On a gantry's carriage, the end of a cable chain hangs behind the upright plate that carries the tool axis. This part holds it there. Datum: the plate's front face, its middle and its top edge; x to the right, y to the rear.

- The plate is 73 mm wide and 10 mm thick, with M4 threads in its top edge at x = ±25, y = 5.
- The chain's foot hangs directly under the part, level with the plate's top. It covers x = -33 to -9 and y = 60 to 100, and has two M4 holes at x = -22, y = 72.5 and 87.5.
- Load: allow 10 N of chain and cables, hanging.
- The carriage moves at 800 mm/s and stops in 0.1 s.
- 60 a year.

Plate top and chain foot lie at the same height, so a flat piece reaches from one to the other and needs no bend. I laser it from 4 mm 5052-H32 and anodise it.

It covers the plate's full 73 mm width, with its screws 50 mm apart, because each stop tries to swing the chain sideways. Behind the plate one edge runs in at a slant, and from y = 50 only a strip 33.5 mm wide goes on to y = 104. That covers the chain's foot with at least 3.5 mm to spare, and takes away metal that would only ride along.

Stress is small. At the start of the strip 10 N acts 30 mm away: 300 N mm on a 33.5 x 4 mm section is 3.4 MPa. All corners have a 3 mm radius, since hands and hoses pass here.

CAD program (build123d, mm):

```python
"""Chain arm."""

import itertools
import math
from collections import namedtuple
from build123d import *

WAYS = {"+X": (1, 0, 0), "-X": (-1, 0, 0), "+Y": (0, 1, 0), "-Y": (0, -1, 0), "+Z": (0, 0, 1), "-Z": (0, 0, -1)}
PITCH = {3: 0.5, 4: 0.7, 5: 0.8, 6: 1, 8: 1.25}  # ISO coarse threads
CORE = {3: 2.5, 4: 3.3, 5: 4.2, 6: 5, 8: 6.8}
CLEARANCE = {3: 3.4, 4: 4.5, 5: 5.5, 6: 6.6}
COUNTERBORE = {3: 6, 4: 7.5, 5: 9.5}
RUN_OUT = 2.5  # pitches of core hole under a blind thread
REAM_STOCK, REAM_ROOM = 0.2, 0.6  # left for the reamer, and drilled beyond it
LEAD_IN = 0.4
HIGH = (Align.CENTER, Align.CENTER, Align.MAX)
Holes = namedtuple("Holes", "kind way spots d depth through head sink", defaults=(True, 0, 0))  # way: the face they open to


def clear(size, way, spots, depth, sink=0):
    return Holes("drilled", way, spots, CLEARANCE[size], depth, True, COUNTERBORE[size] if sink else 0, sink)


def mouths(holes):
    return [Plane(spot, z_dir=WAYS[holes.way]).location for spot in holes.spots]


def cut_holes(table):
    """Cuts a table of holes into the part being built."""
    for holes in table.values():
        with Locations(*mouths(holes)):
            Cylinder(holes.d / 2, holes.depth, align=HIGH, mode=Mode.SUBTRACT)
            if holes.kind == "tapped" and not holes.through:
                Cylinder(CORE[holes.d] / 2, holes.depth + RUN_OUT * PITCH[holes.d], align=HIGH, mode=Mode.SUBTRACT)
            if holes.kind in ("reamed", "bored"):
                Cone(holes.d / 2, holes.d / 2 + LEAD_IN, LEAD_IN, align=HIGH, mode=Mode.SUBTRACT)
            if holes.kind == "reamed" and not holes.through:
                Cylinder((holes.d - REAM_STOCK) / 2, holes.depth + REAM_ROOM, align=HIGH, mode=Mode.SUBTRACT)
            if holes.kind == "countersunk":
                Cone(holes.d / 2, holes.head / 2, (holes.head - holes.d) / 2, align=HIGH, mode=Mode.SUBTRACT)
            elif holes.head:
                Cylinder(holes.head / 2, holes.sink, align=HIGH, mode=Mode.SUBTRACT)


def around(size):
    return (-size / 2, size / 2)


AXIS_W = 73
FAR_REST = 51
SLIDER_TOP = 66
Y_AT = 191
BEAM_Y = 290
WEB_T = 8
Y_START = 158
HEAD_X = Y_START - FAR_REST - Y_AT
Z_PLATE_T = 10
Z_BASE_Y = BEAM_Y - SLIDER_TOP - Z_PLATE_T
LINK_P = 35
CHAIN_HOLE = 29
Chain = namedtuple("Chain", "width lower bend upper still foot")
Y_CHAIN = Chain(40, 4.25, 9.5, 5.25, 2, -1)
Y_CHAIN_X, Y_CHAIN_Y = -42, BEAM_Y + WEB_T / 2


def chain_turns(chain, travel=0):
    """The angle at each pin when the moving end has gone so far toward the bend."""
    start = chain.lower + travel / 2 / LINK_P
    return [180 / chain.bend * max(0, min(k + 1, start + chain.bend) - max(k, start)) for k in range(round(chain.lower + chain.bend + chain.upper) - 1)]


def chain_span(chain):
    """From the first pin to the last: toward the bend, and up."""
    return [round(sum(LINK_P * part(math.radians(slope)) for slope in itertools.accumulate(chain_turns(chain))), 1) for part in (math.cos, math.sin)]


def chain_screws(chain):
    return around(chain.width - 25)


ARM_T, ARM_REACH, ARM_WAIST = 4, 104, (-3, 50)
Y_FOOT_X = Y_CHAIN_X + chain_span(Y_CHAIN)[0] - CHAIN_HOLE
ARM_SCREWS = around(50)
ARM_HOLES = {"screws": clear(4, "+Z", [(x, Z_PLATE_T / 2, ARM_T) for x in ARM_SCREWS], ARM_T),
             "chain": clear(4, "+Z", [(Y_FOOT_X - HEAD_X, Y_CHAIN_Y - Z_BASE_Y + y, ARM_T) for y in chain_screws(Y_CHAIN)], ARM_T)}

half = AXIS_W / 2
with BuildPart() as arm:
    with BuildSketch() as outline:
        Polygon((-half, 0), (half, 0), (half, Z_PLATE_T), ARM_WAIST, (ARM_WAIST[0], ARM_REACH), (-half, ARM_REACH), align=None)
        fillet(outline.vertices(), 3)
    extrude(amount=ARM_T)
    cut_holes(ARM_HOLES)

result = arm.part
```
